In a small servo's gearbox this wheel takes torque from one pinion and passes it to the pinion it is fixed on. Measure from the end face of its own pinion, on the common axis.
- Driven 4:1 by a 12-tooth pinion, module 0.3, 20 degrees, profile shift +0.35, at 9.0 mm centres. That pinion's teeth cover 0 to 2.2 mm.
- Fixed on a 13-tooth, module 0.4 pinion (shift +0.35, root diameter 4.48 mm), whose teeth are turned down to 5.6 mm at this end.
- Other gears turn 2.1 mm below the end face; a 6.7 mm shaft turns 11 mm away.
- Stall torque 0.32 N m in either direction, thousands of reversals, greased.
- Little backlash: it shows at the output.
- 100,000 a year.

The ratio and centre distance give 48 teeth with a shift of -0.35, so the wheel is 14.8 mm across and passes the 6.7 mm shaft by about 0.25 mm.

At stall the teeth carry 0.32 / 0.0072 = 44 N. On a 1.5 mm face, with a form factor of 0.33, that is 44 / (1.5 x 0.3 x 0.33) = 296 MPa at the root. Brass has no margin there, so I use 16MnCr5, hobbed and then case hardened against flank wear. A face of 1.5 mm also leaves 0.6 mm to the gears below.

The bore is broached to follow the pinion's 13 teeth, so torque passes through flanks and not through friction. It presses only on the turned tips, by 0.02 mm on the diameter, because a hardened wheel stretches little. Its inner diameter of 4.9 mm stands clear of the pinion's root fillets. Each tooth is thinned by 0.025 mm for running clearance.

CAD program (build123d, mm):

```python
"""Wheel 3, drawn upside down: Z = 0 is the end face of its own pinion, and +Z runs toward the gears that the brief puts below."""

import math
from build123d import *

STAGES = ((0.3, 10, 53), (0.3, 12, 48), (0.3, 12, 48), (0.4, 13, 42))
PRESSURE_ANGLE, SHIFT = 20, 0.35  # pinions are shifted out, wheels in
BACKLASH = (0.03, 0.03, 0.025, 0.02)  # off each tooth, by stage; with the pins' play the output rocks by 0.9 degrees
WHEEL_3_T = 1.5
STUB_D = {1: 3.9, 2: 3.9, 3: 5.6}  # the pinions' teeth, turned down, are the splines in their wheels
WHEEL_BORE = {1: 3.2, 2: 3.2, 3: 4.9}  # the hardened wheel stands clear of its pinion's root fillets
STUB_PRESS = {1: 0.04, 2: 0.04, 3: 0.02}  # interference on a diameter; the hardened wheel takes less than the brass ones


def level(z):
    return Plane.XY.offset(z)


def polar(radius, degrees):
    return radius * math.cos(math.radians(degrees)), radius * math.sin(math.radians(degrees))


def pinion_of(stage):
    module, teeth, _ = STAGES[stage]
    return module, teeth, SHIFT, BACKLASH[stage]


def wheel_of(stage):
    module, _, teeth = STAGES[stage]
    return module, teeth, -SHIFT, BACKLASH[stage]


def tip_d(module, teeth, shift, _):
    return module * (teeth + 2 + 2 * shift)


def root_d(module, teeth, shift, _):
    return module * (teeth - 2.5 + 2 * shift)


def half_tooth(module, teeth, shift, backlash, radius):
    """Degrees from the middle of a tooth to its involute flank, at that radius."""
    pressure = math.radians(PRESSURE_ANGLE)
    thickness = module * (math.pi / 2 + 2 * shift * math.tan(pressure)) - backlash
    there = math.acos(min(module * teeth / 2 * math.cos(pressure) / radius, 1))
    return math.degrees(thickness / (module * teeth) + math.tan(pressure) - pressure - math.tan(there) + there)


def gear_outline(gear, z=0.0):
    """Spur teeth, the first on +X."""
    module, teeth = gear[:2]
    root, tip, pitch = root_d(*gear) / 2, tip_d(*gear) / 2, 360 / teeth
    start = max(module * teeth / 2 * math.cos(math.radians(PRESSURE_ANGLE)), root)
    radii = (start, (start + tip) / 2, tip)
    edges = []
    for k in range(teeth):
        flanks = [[polar(r, k * pitch + side * half_tooth(*gear, r)) for r in radii] for side in (-1, 1)]
        foot = half_tooth(*gear, start)
        edges += [Edge.make_three_point_arc(*flank) for flank in flanks]
        edges.append(Edge.make_three_point_arc(flanks[0][-1], polar(tip, k * pitch), flanks[1][-1]))
        edges.append(Edge.make_three_point_arc(polar(root, k * pitch + foot), polar(root, (k + 0.5) * pitch), polar(root, (k + 1) * pitch - foot)))
        if start > root:
            edges += [Edge.make_line(polar(root, k * pitch + side * foot), polar(start, k * pitch + side * foot)) for side in (-1, 1)]
    with BuildSketch(level(z)) as outline:
        add(Face(Wire(edges)))
    return outline.sketch


def spline_bore(number):
    """The broached bore that takes the stub of that pinion. It follows the flanks, and presses on the turned tips."""
    gear = pinion_of(number)
    inner, outer, pitch = WHEEL_BORE[number] / 2, (STUB_D[number] - STUB_PRESS[number]) / 2, 360 / gear[1]
    with BuildSketch() as bore:
        with BuildLine():
            for k in range(gear[1]):
                flanks = [[polar(r, k * pitch + side * half_tooth(*gear, r)) for r in (inner, (inner + outer) / 2, outer)] for side in (-1, 1)]
                ThreePointArc(*flanks[0])
                ThreePointArc(flanks[0][-1], polar(outer, k * pitch), flanks[1][-1])
                ThreePointArc(*flanks[1])
                Line(flanks[1][0], polar(inner, (k + 1) * pitch - half_tooth(*gear, inner)))
        make_face()
    return bore.sketch


number = 3
thickness = WHEEL_3_T

with BuildPart() as part:
    extrude(gear_outline(wheel_of(number - 1)), thickness)
    extrude(spline_bore(number), thickness, mode=Mode.SUBTRACT)

result = part.part
```
